At the nose of a walking robot, a swept boom carries touch switches. This is its centre section, and everything else on the boom hangs from it.

Its rear lies on a flat upright plate, y = 0, forward negative, with x = 0 on the centre line. The plate has M2.5 nuts at x = ±20 on the boom's mid-height, and between them a window 28 mm wide and 10 mm high.

An arm joins at each end. The arms are channels 12.7 mm square with 1.6 mm walls, open to the front. Their rear corners meet this part at x = ±33.5, and they run forward at 43° to it. Four thin switch wires from each arm have to reach the window without chafing.

If the robot walks into a wall, one arm's tip can take 32 N, 76 mm outside the joint. We build 10 a year.

Continuing the arms' own section gives joints that match all round and a trough for the wires. So this is a length of 12.7 mm square 6063-T6 channel with 1.6 mm walls, sawn, drilled, welded to the arms and anodised with them.

Each end is mitred at 21.5°, half the sweep, so both cut faces are equal. The back is 67 mm long and the open front 57 mm.

A push at one tip bends the joint with 32 × 0.076 = 2.4 N m. The section modulus is about 113 mm³, which gives 21 MPa. That is modest enough to allow for the alloy's softening beside the weld.

Two 2.9 mm holes take the fixing screws, which a driver reaches through the open front. Two 5 mm holes at x = ±9 hold small grommets, and both open into the plate's window.

CAD program (FreeCAD, mm):

```python
"""Boom middle."""

from math import radians, tan
import FreeCAD as App
import Part
from FreeCAD import Vector

CLEAR = {1.6: 1.8, 2: 2.4, 2.5: 2.9, 3: 3.4}  # clearance holes
CHANNEL = 12.7
CHANNEL_T = 1.6
BOOM_KNEE = 33.5
BOOM_SWEEP = 43
BOOM_SCREW_X = 20
BOOM_WIRE_X = 9
BOOM_WIRE_D = 5
Y = Vector(0, 1, 0)


def both(points):
    """Points of the right half, and their mirror images in the order that closes an outline."""
    return [*points, *[(-p[0], *p[1:]) for p in reversed(points)]]


def drill(shape, points, axis, d, depth):
    """Holes that reach depth each way from the points."""
    return shape.cut([Part.makeCylinder(d / 2, 2 * depth, Vector(*p) - axis * depth, axis) for p in points])


BOOM_SCREWS, BOOM_WIRES = both([(BOOM_SCREW_X, 0)]), both([(BOOM_WIRE_X, 0)])


def channel(start, end, start_mitre, end_mitre):
    """A length of channel along x with its back on y = 0, open to -y."""
    z = -CHANNEL / 2
    plan = Part.makePolygon([
        Vector(start, 0, z),
        Vector(start + CHANNEL * tan(radians(start_mitre)), -CHANNEL, z),
        Vector(end - CHANNEL * tan(radians(end_mitre)), -CHANNEL, z),
        Vector(end, 0, z),
        Vector(start, 0, z),
    ])
    bar = Part.Face(plan).extrude(Vector(0, 0, CHANNEL))
    inside = Part.makeBox(end - start, CHANNEL, CHANNEL - 2 * CHANNEL_T,
                          Vector(start, -CHANNEL_T - CHANNEL, z + CHANNEL_T))
    return bar.cut(inside)


boom = channel(-BOOM_KNEE, BOOM_KNEE, BOOM_SWEEP / 2, BOOM_SWEEP / 2)
boom = drill(boom, [(x, 0, 0) for x, _ in BOOM_SCREWS], Y, CLEAR[2.5], CHANNEL_T)
boom = drill(boom, [(x, 0, 0) for x, _ in BOOM_WIRES], Y, BOOM_WIRE_D, CHANNEL_T)

result = boom.removeSplitter()
Part.show(result)
```
